- Turns back the free end of a forearm strap, so that it can be pulled tight and closed on itself.
- Datum: centre of the turn that the strap makes.
- Strap: woven, 25 mm wide and 2 mm thick; its middle line turns at a radius of 3 mm.
- Both runs of strap leave the turn at 29° to the tab, towards the arm.
- The free end carries 2 mm of hook tape and must pass through with it.
- The strap's other end is sewn to this part with a domestic-size needle.
- Pull: 20 N when tightened, shared by both runs of strap.
- It lies on the forearm under a sleeve, goes through the wash with the strap, and is needed 100 times a year.

With its middle line at 3 mm, a 2 mm strap leaves 2 mm of radius inside the turn, so the bar is 4 mm thick. It is drawn out along the strap's runs to an oval of 6.5 mm, which stiffens it without a sharper turn.

Strap and hook tape together are 4 mm thick, and the slot beside the bar is 5 mm. It is 26 mm wide for the 25 mm strap. Rails of 2.6 × 2 mm join bar and tab; each carries 10 N, or 10 / 5.2 = 1.9 MPa in a straight pull. But the strap pulls at 29° to the tab. Where the arm holds up the tab and not the bar, 10 × sin 29° = 4.8 N bends each rail over the 7 mm from the datum to the tab: 34 N mm on 2.6 × 2² / 6 = 1.73 mm³, or 20 MPa. With the pull that makes about 21 MPa, under half of the 48 MPa or so at which sintered PA12 breaks.

The tab is 2 mm thick like the strap, so the seam lies flat on the arm. Two rows of seven 1.5 mm holes, 7 mm apart, take the stitches, because a needle cannot pierce 2 mm of solid nylon. The tab's outer corners are rounded by 4 mm.

It is sintered flat in PA12, so rails and bar are stressed along the layers.

CAD program (FreeCAD, mm):

```python
"""Strap loop. A tab that is sewn on through its holes, a slot that passes strap and hook tape, and an oval bar."""

import math
import FreeCAD as App
import Part
from FreeCAD import Vector

STRAP_W = 25
STRAP_T = 2
STRAP_Z = -14.4
BRIDGE_HALF = 14.6
FOLD_R, TAIL_R = 3, 46
STRAP_RUN = [(BRIDGE_HALF, 80, FOLD_R), (39, 90, 42), (2, 65, 38), (2, 70, TAIL_R), (4, -180, FOLD_R), (4, -45, TAIL_R + 2 * FOLD_R)]
LOOP_TAB = 14
LOOP_SLOT = 5
LOOP_RAIL = 2.6
LOOP_BAR_W = 6.5
STITCH_D, STITCH_PITCH, STITCHES = 1.5, (7, 3.5), (2, 7)


def polar(r, angle, centre=(0, 0)):
    return (centre[0] + r * math.cos(math.radians(angle)), centre[1] + r * math.sin(math.radians(angle)))


def strap_stations():
    """Place and heading at each end of the strap's straights and turns round the forearm, from the middle of the case that it holds there. They set the tilt of the oval bar."""
    point, course, stations = (0, STRAP_Z), 180, []
    for straight, turn, radius in STRAP_RUN:
        start = polar(straight, course, point)
        side = math.copysign(90, turn)
        centre = polar(radius, course + side, start)
        point = polar(radius, course - side + turn, centre)
        stations.append(dict(start=start, middle=polar(radius, course - side + turn / 2, centre), end=point, centre=centre, heading=course))
        course += turn
    return stations


STATIONS = strap_stations()
LOOP_BAR, FAR_CORNER = STATIONS[4]["centre"], (BRIDGE_HALF + 1.5, STRAP_Z)
LOOP_SPAN = math.dist(LOOP_BAR, FAR_CORNER)
FAR_SLOPE = math.degrees(math.atan2(FAR_CORNER[1] - LOOP_BAR[1], LOOP_BAR[0] - FAR_CORNER[0]) + math.asin(STRAP_T / LOOP_SPAN))

thick, reach = 2 * FOLD_R - STRAP_T, FOLD_R + LOOP_SLOT + LOOP_TAB
pull = STATIONS[5]["heading"] + FAR_SLOPE
slot_half = STRAP_W / 2 + 0.5
half = slot_half + LOOP_RAIL


def bar_point(angle, centre=(0, 0)):
    return Vector(*polar(thick / 2, angle, centre), -half)


# Oval bar
far = polar(LOOP_BAR_W - thick, pull)
near_arc = Part.Arc(bar_point(pull + 90), bar_point(pull + 180), bar_point(pull - 90))
far_arc = Part.Arc(bar_point(pull - 90, far), bar_point(pull, far), bar_point(pull + 90, far))
bar_wire = Part.Wire([
    near_arc.toShape(),
    Part.LineSegment(bar_point(pull - 90), bar_point(pull - 90, far)).toShape(),
    far_arc.toShape(),
    Part.LineSegment(bar_point(pull + 90, far), bar_point(pull + 90)).toShape(),
])
bar = Part.Face(bar_wire).extrude(Vector(0, 0, 2 * half))

# Tab with rounded outer corners
tab = Part.makeBox(reach, STRAP_T, 2 * half, Vector(-reach, -STRAP_T / 2, -half))
corners = [e for e in tab.Edges if e.CenterOfMass.x < -reach + 0.01 and abs(e.CenterOfMass.z) > half - 0.01]
tab = tab.makeFillet(4, corners)

# Slot and stitch holes
slot_length = thick / 2 + LOOP_SLOT
cutters = [Part.makeBox(slot_length + 1, STRAP_T + 2, 2 * slot_half, Vector(-slot_length, -STRAP_T / 2 - 1, -slot_half))]
for i in range(STITCHES[0]):
    for j in range(STITCHES[1]):
        x = LOOP_TAB / 2 - reach + (i - (STITCHES[0] - 1) / 2) * STITCH_PITCH[0]
        z = (j - (STITCHES[1] - 1) / 2) * STITCH_PITCH[1]
        cutters.append(Part.makeCylinder(STITCH_D / 2, STRAP_T + 2, Vector(x, -STRAP_T / 2 - 1, z), Vector(0, 1, 0)))
tab = tab.cut(cutters)

result = tab.fuse(bar).removeSplitter()
Part.show(result)
```
